A robot's steel shell comes in two halves that meet edge to edge at upright seams. This part backs the seams, so that the edges stay level and no light shows. One design serves all three places.

- Both halves are 1.5 mm steel, with a 0.5 mm gap. The part stays on the right half; the left half slides up to it sideways.
- On the left half, the flat face ends 16 mm from the seam, where the corner begins.
- Rear seam, two places: free inside from 84 to 309 mm above the floor.
- Nose seam, one place: free from 206.5 to 309 mm.
- Shoes and knees knock the shell.
- It is coated together with the right half.
- 360 a year.

A plain flat strip does this where it reaches, provided that it stays off the corner's curve. I make it 30 mm wide and centre it on the seam. The 15 mm on the left half's side then ends 1 mm before the bend, and the 15 mm on the other side is enough for spot welds.

The nose sets the length. It has 102.5 mm of free height, so 90 mm fits with room at both ends. Two of the same strips then back most of the rear seam, and no second size is needed. But alone they cover only 180 of its 225 mm, and light would show through the gap in the other 45 mm, as it would in 12.5 mm at the nose. So black opaque tape, 30 mm wide, is stuck along the strips' backs after coating, over the whole free height: 225 mm at the rear and 102 mm at the nose. Where no strip lies under it, pieces of the same tape cover its glue, so that the left half can't stick to it. There it stands more than 1 mm clear of the left half as that slides up. The model doesn't have the tape yet, only the strip.

It is cut from the same 1.5 mm DC01 as the shell. Equal sheets spot weld easily, and the strip is as stiff as the edges that it keeps in line. The corners are rounded to 2 mm, so that the left half doesn't catch on a point as it slides over. It would still catch on a square long edge, which would meet the left half's edge with no clearance between their faces. So the long edge on the left half's side has a bevel of 1 mm at 45 degrees, on the face that lies against the shell. It is cut before the strip is welded on, and must point to the left half when it is.

CAD program (CadQuery, mm):

```python
"""Lap strip."""

import cadquery as cq

SKIN = 1.5
LAP = (30, 90)
BEVEL = 1  # on the long edge that the left half slides over


def pad(length, width, t, radius):
    return (
        cq.Workplane("XY")
        .box(length, width, t, centered=(True, True, False))
        .edges("|Z")
        .fillet(radius)
    )


# z = 0 lies against the shell, and the left half comes from +x
bevel = (
    cq.Workplane("XZ")
    .polyline([(LAP[0] / 2 - BEVEL, 0), (LAP[0] / 2, 0), (LAP[0] / 2, BEVEL)])
    .close()
    .extrude(LAP[1] / 2, both=True)
)

strip = pad(*LAP, SKIN, 2).cut(bevel)

result = strip
```
